Design the body that joins a 100 W servo motor to its machine. Sizes in mm run rearward from the mounting face; (x, z) are right and up, seen from the shaft. Machine: 40 square flange, pilot 30 h7, 3 high; M4 screws with 8 mm washers at ±(−16.3, 16.3), driven from behind by a 3 mm hex key. Inside: seal 17×4 from −3; spring, then bearing 19×5 from 2.6, loaded 107 N; stator 36×25 from 10, 0.95 N m, 90 °C, its resin bored 23.7, 33.5 across from 3.1, 35.2 from 7.5, 35.8 behind, notched 2.7 wide 15° right of bottom. End plate at 47.7: spigot 36.07 with O-ring, M3 screws at ±(16.5, 14.5), 2 mm pin at (−14.2, −17.6). Socket on top, centred x 5, 36.9 back: M2 screws 23.5×13.7 apart, each through a recess 3.8 wide and 1.9 deep in its underside, nose 7.8×2 at x 3.5, 41.9 back; M2 earth screw at x 11.2, 32.6 back. IP67; 20,000 yearly.

IP67 and the heat path both favour one piece from pilot to rear face, so there is no front joint. At 20,000 a year that is an A380 die casting. The die opens across the diagonal and forms the two corner reliefs behind the mounting screws. They leave 3.8 mm from each screw's axis for its head, and a spot face behind each 5 mm ear seats the washer.

The bores are turned. The stator seat is 35.96 mm, a 0.04 mm shrink fit that carries torque and heat, with a shoulder at 10 mm. A 2.5 mm rib enters the resin's notch. The bearing seat is 19.014 mm, so the outer ring can slide under its spring. The rear bore is 36.1 mm with a 1 mm, 20° lead-in for the O-ring.

Four 1.8 mm bosses on top locate the socket and give its M2 screws depth without breaking into the bore. A 12 x 4.6 mm window passes its nose.

The model, in FreeCAD:

```python
"""Housing."""

import math

import FreeCAD as App
import Part
from FreeCAD import Vector

SIDE = 40
HALF = SIDE / 2
CORNER_R = 1
EDGE_BREAK = 0.3
LEAD_IN = 0.3
HOUSING_END = 47.7
EAR = 5
EAR_CAST, EAR_DRAFT = 5.4, 1.5
BOLT_CIRCLE = 46
BOLT_HOLE = 4.5
BOLT_AT = BOLT_CIRCLE / 2 / math.sqrt(2)
BOLTS = [(-BOLT_AT, BOLT_AT), (BOLT_AT, -BOLT_AT)]
PILOT_D = 29.99
PILOT_H = 3
PILOT_CHAMFER = 0.4
PILOT_NECK = (0.15, 0.5, 0.9)  # undercut at the root: depth, flat, whole length
RELIEF_FLANK = 25
RELIEF_ROOT_R = 4
RELIEF_EDGE_R = 1.5
RELIEF_FRONT, RELIEF_REAR = 10.3, 12.3  # 3.8 from the screw's axis for its head, 1.9 for a 3 mm hex key
RELIEF_TAPER = (15.5, 33.3)
EAR_BAND, SPOT_FACE_D, WASHER_ROOM = 6.3, 25, 4.1  # behind each ear a flat seat for an ISO 7092 M4 washer; its root is one arc
SEAL_D, SEAL_W = 17, 4
SEAL_END = SEAL_W - PILOT_H
LIP_D = 14.5
WAVE_AT = 1.8
FRONT_BEARING = (10, 19, 5, 12.9)  # 6800: bore, outside, width, inner ring
FRONT_SEAT_D = FRONT_BEARING[1] + 0.014  # G6: the outer ring slides under the wave washer, in frost too
STACK_AT = 10
STATOR_KEY_ANGLE = 285
STATOR_KEY_W = 2.5
STATOR_KEY_END = 4.6
BOSS_D, BOSS_END = 22.4, 7.2
FRONT_WALL, WELL_D, WELL_END = 2.4, 34, BOSS_END
END_TURN_D = 35.3
STATOR_SEAT_D = 35.96  # shrink fit: 115 MPa in the thinnest wall, and still 0.015 tight when hot
REAR_BORE_D = 36.1
PIN_RECESS_D, PIN_RECESS, PIN_RECESS_RAMP = 37, (36.5, 41.3), 1.2  # 1.6 clear of the coil pins, 1 of it resin; its front ramp leads the stator in
MOUTH_L, MOUTH_ANGLE = 1, 20  # leads the O-ring in
CORE_DRAFT, BORE_DRAFT = 3, 1
LEAD_WINDOW = (-2.5, 9.5, 39, 43.6)  # x from, x to, y from, y to: passes the power socket's nose
LEAD_WINDOW_R, LEAD_WINDOW_FLOOR = 2, 14
EARTH_AT, EARTH_DEPTH = (11.2, 32.6), 4.2
BRACKET_SCREWS = [(16.5, 14.5), (-16.5, -14.5)]
BRACKET_DRILL_L = 8.5
DOWEL_AT = (-14.2, -17.6)
DOWEL_D = 2
DOWEL_DEPTH = 3.5
POWER_AT = (5, 36.9)
POWER_SCREW_PITCH = (23.5, 13.7)
POWER_SCREWS = [(POWER_AT[0] + i * POWER_SCREW_PITCH[0] / 2, POWER_AT[1] + j * POWER_SCREW_PITCH[1] / 2) for i in (-1, 1) for j in (-1, 1)]
POWER_BOSS_D = 3.6
POWER_BOSS_H = 1.8
POWER_BOSS_CHAMFER = 0.2
POWER_DRILL_L = 4.1
ORIGIN = Vector(0, 0, 0)
ALONG_Y = Vector(0, 1, 0)


def slope(angle):
    return math.tan(math.radians(angle))


def across(y):
    """The plane square to the shaft at y, seen from the shaft's end."""
    return lambda x, z: Vector(x, y, z)


def level(z):
    """The plane parallel to XY at z."""
    return lambda x, y: Vector(x, y, z)


def outline(corners, place):
    """The edges of a closed outline through (x, y) or (x, y, corner radius)."""
    points = [place(*c[:2]) for c in corners]
    bends = []
    for i, corner in enumerate(corners):
        p = points[i]
        if len(corner) == 3 and corner[2]:
            r = corner[2]
            u = (points[i - 1] - p).normalize()
            v = (points[(i + 1) % len(points)] - p).normalize()
            half = u.getAngle(v) / 2
            middle = (u + v).normalize()
            reach = r / math.tan(half)
            bends.append([p + u * reach, p + middle * (r / math.sin(half) - r), p + v * reach])
        else:
            bends.append([p])
    edges = []
    for bend, following in zip(bends, bends[1:] + bends[:1]):
        if len(bend) == 3:
            edges.append(Part.Arc(*bend).toShape())
        edges.append(Part.LineSegment(bend[-1], following[0]).toShape())
    return edges


def make_face(corners, place):
    return Part.Face(Part.Wire(outline(corners, place)))


def turn(corners):
    """A solid of revolution about Y through (radius, y)."""
    return make_face(corners, level(0)).revolve(ORIGIN, ALONG_Y, 360)


def opposite(corners):
    return [(-c[0], -c[1], *c[2:]) for c in corners]


def relief_corners(edge, edge_r):
    """The vee of the upper left relief."""
    root = HALF - (HALF - edge) / (1 + slope(RELIEF_FLANK))
    return [(-edge, HALF, edge_r), (-root, root, RELIEF_ROOT_R), (-HALF, edge, edge_r)]


def body_corners(edge=RELIEF_REAR, corner_r=CORNER_R, edge_r=RELIEF_EDGE_R):
    half = [(HALF, HALF, corner_r), *relief_corners(edge, edge_r)]
    return half + opposite(half)


def blind_hole(d, depth, drill):
    """Half the section of a tapped or plain hole below its mouth, with the drill's point."""
    return [(0, 0), (d / 2, 0), (d / 2, -depth), (drill / 2, -depth), (0, -depth - 0.3 * drill)]


def make_hole(d, depth, drill):
    return turn(blind_hole(d, depth, drill))


def housing_bore():
    """Radius and y of the inside, from the pilot to the rear face."""
    seal, seat, boss, rear = SEAL_D / 2, FRONT_SEAT_D / 2, BOSS_D / 2, REAR_BORE_D / 2
    return [
        (seal + LEAD_IN, -PILOT_H), (seal, LEAD_IN - PILOT_H), (seal, SEAL_END), (LIP_D / 2, SEAL_END),
        (LIP_D / 2, WAVE_AT), (seat, WAVE_AT), (seat, BOSS_END - LEAD_IN), (seat + LEAD_IN, BOSS_END),
        (boss, BOSS_END), (boss + (BOSS_END - FRONT_WALL) * slope(CORE_DRAFT), FRONT_WALL, 1),
        (WELL_D / 2 - (WELL_END - FRONT_WALL) * slope(BORE_DRAFT), FRONT_WALL, 0.8), (WELL_D / 2, WELL_END),
        (END_TURN_D / 2, WELL_END), (END_TURN_D / 2, STACK_AT), (STATOR_SEAT_D / 2, STACK_AT),
        (STATOR_SEAT_D / 2, PIN_RECESS[0] - PIN_RECESS_RAMP), *[(PIN_RECESS_D / 2, y) for y in PIN_RECESS], (rear, PIN_RECESS[1] + PIN_RECESS_RAMP),
        (rear, HOUSING_END - MOUTH_L), (rear + MOUTH_L * slope(MOUTH_ANGLE), HOUSING_END),
    ]


def pilot_profile():
    r, (depth, flat, length) = PILOT_D / 2, PILOT_NECK
    return [(r - PILOT_CHAMFER, -PILOT_H), (r, PILOT_CHAMFER - PILOT_H), (r, -length), (r - depth, -flat), (r - depth, 0)]


def make_flange():
    """The square flange; the backs of its ears fall away from the diagonal."""
    square = [(HALF, HALF, CORNER_R), (-HALF, HALF, CORNER_R), (-HALF, -HALF, CORNER_R), (HALF, -HALF, CORNER_R)]
    flange = make_face(square, across(0)).extrude(Vector(0, EAR_BAND, 0))
    ridge = EAR_CAST + HALF * math.sqrt(2) * slope(EAR_DRAFT)
    eave = ridge - SIDE * slope(EAR_DRAFT)
    roof = make_face(
        [(-SIDE, -1), (SIDE, -1), (SIDE, eave), (0, ridge), (-SIDE, eave)],
        lambda d, y: Vector(-d / math.sqrt(2) - SIDE, y, d / math.sqrt(2) - SIDE),
    ).extrude(Vector(2 * SIDE, 0, 2 * SIDE))
    return flange.common(roof)


def make_housing_body():
    """The square body with its ears and reliefs, as the die forms it across the diagonal."""
    stations = [(EAR, RELIEF_FRONT), (RELIEF_TAPER[0], RELIEF_FRONT), (RELIEF_TAPER[1], RELIEF_REAR), (HOUSING_END, RELIEF_REAR)]
    sections = [outline(body_corners(edge), across(y)) for y, edge in stations]
    faces = [Part.Face(Part.Wire(sections[0])), Part.Face(Part.Wire(sections[-1]))]
    for section, following in zip(sections, sections[1:]):
        for a, b in zip(section, following):
            a0, a1 = a.valueAt(a.FirstParameter), a.valueAt(a.LastParameter)
            b0, b1 = b.valueAt(b.FirstParameter), b.valueAt(b.LastParameter)
            if isinstance(a.Curve, Part.Circle):
                faces.append(a.extrude(b0 - a0))
            else:
                faces.append(Part.Face(Part.makePolygon([a0, a1, b1, b0, a0])))
    body = Part.Solid(Part.Shell(faces))
    return body.fuse(make_flange()).removeSplitter()


def spot_face_centres():
    reach = (BOLT_CIRCLE / 2 - WASHER_ROOM + SPOT_FACE_D / 2) / math.sqrt(2)
    return [(-reach, reach), (reach, -reach)]


def make_stator_key():
    """The rib across the well, which clocks the stator."""
    inner, outer, foot = BOSS_D / 2 - 0.5, WELL_D / 2 + 0.5, FRONT_WALL - 0.5
    top_w = STATOR_KEY_W / 2
    foot_w = top_w + (STATOR_KEY_END - foot) * slope(CORE_DRAFT)
    rib = make_face(
        [(foot, -foot_w), (foot, foot_w), (STATOR_KEY_END, top_w, 0.5), (STATOR_KEY_END, -top_w, 0.5)],
        lambda y, z: Vector(inner, y, z),
    ).extrude(Vector(outer - inner, 0, 0))
    return rib.rotated(ORIGIN, ALONG_Y, -STATOR_KEY_ANGLE)


def make_power_boss(x, y):
    """A boss for the power socket, rooted 1 mm in the wall."""
    boss = Part.makeCylinder(POWER_BOSS_D / 2, POWER_BOSS_H + 1, Vector(x, y, HALF - 1))
    rim = [e for e in boss.Edges if e.CenterOfMass.z > HALF + POWER_BOSS_H - 0.001]
    return boss.makeChamfer(POWER_BOSS_CHAMFER, rim)


housing = make_housing_body()
housing = housing.makeChamfer(EDGE_BREAK, [e for e in housing.Edges if e.CenterOfMass.y < 0.001])
housing = housing.fuse(turn([(0, 0), (0, -PILOT_H), *pilot_profile()]))
housing = housing.cut(turn([(0, HOUSING_END), (0, -PILOT_H), *housing_bore()]))
housing = housing.fuse(make_stator_key())
for x, z in spot_face_centres():
    housing = housing.cut(Part.makeCylinder(SPOT_FACE_D / 2, EAR_BAND - EAR, Vector(x, EAR, z), ALONG_Y))
for x, z in BOLTS:
    housing = housing.cut(Part.makeCylinder(BOLT_HOLE / 2, EAR + 0.5, Vector(x, 0, z), ALONG_Y))
    sink_r = BOLT_HOLE / 2 + EDGE_BREAK
    housing = housing.cut(Part.makeCone(sink_r, 0, sink_r, Vector(x, 0, z), ALONG_Y))

# Window for the power socket's nose
x0, x1, y0, y1 = LEAD_WINDOW
window = make_face([(x, y, LEAD_WINDOW_R) for x, y in ((x0, y0), (x1, y0), (x1, y1), (x0, y1))], level(LEAD_WINDOW_FLOOR))
housing = housing.cut(window.extrude(Vector(0, 0, HALF)))

# Bosses with blind, flat-bottomed M2 holes for the socket
for x, y in POWER_SCREWS:
    housing = housing.fuse(make_power_boss(x, y))
housing = housing.removeSplitter()
for x, y in POWER_SCREWS:
    housing = housing.cut(Part.makeCylinder(1, POWER_DRILL_L, Vector(x, y, HALF + POWER_BOSS_H - POWER_DRILL_L)))
housing = housing.cut(Part.makeCylinder(1, EARTH_DEPTH, Vector(*EARTH_AT, HALF - EARTH_DEPTH)))

# M3 for the bracket
for x, z in BRACKET_SCREWS:
    housing = housing.cut(make_hole(3, BRACKET_DRILL_L, 2.5).translated(Vector(x, HOUSING_END, z)))
dowel = Vector(DOWEL_AT[0], HOUSING_END, DOWEL_AT[1])
housing = housing.cut(make_hole(DOWEL_D, DOWEL_DEPTH + 0.7, 1.8).translated(dowel))
housing = housing.cut(Part.makeCone(DOWEL_D / 2 + 0.2, 0, DOWEL_D / 2 + 0.2, dowel, Vector(0, -1, 0)))

result = housing
Part.show(result)
```
